- Job: keep two linear ball bushes apart in one bore of a robot's sliding wheel carrier, and pass the spring's force from the upper bush to the lower.
- Bore: 21 mm across, and 84 mm from its floor to the step under the spring's washer.
- Bushes: 21 across and 30 long. The solid ring of each end face lies between diameters 17.4 and 20.2; the seal inside it is sunk 0.6 mm.
- The upper bush must stand about 1 mm above the step, so that the washer presses on it.
- A 12 mm rod slides through and must not be touched.
- Force along the bore: 62 N at most.
- Four per robot, so 4,000 a year. It is dropped in by hand.

Two bushes take 60 of the 84 mm, so a length of 25 makes the stack 85 and lets the upper bush stand 1 mm proud. It also puts the bushes' centres 55 mm apart.

The rest is a piece of drawn aluminium tube, 20 mm outside and 17 inside, sawn to length and tumbled to take off the burrs. It drops into the 21 mm bore with 0.5 mm all round and stays 2.5 mm clear of the rod. Its end bears on the solid ring of each bush; the seal is sunk, so the tube's inner edge doesn't touch it. The 62 N on 87 mm² of section is 0.7 MPa, so strength decides nothing, and no turning is needed.

The part in CadQuery (millimetres):

```python
"""Bush tube."""

import cadquery as cq

BUSH_TUBE = (17, 20, 25)


def make_ring(bore, outside, length):
    return cq.Workplane("XY").circle(outside / 2).circle(bore / 2).extrude(length)


result = make_ring(*BUSH_TUBE)
```
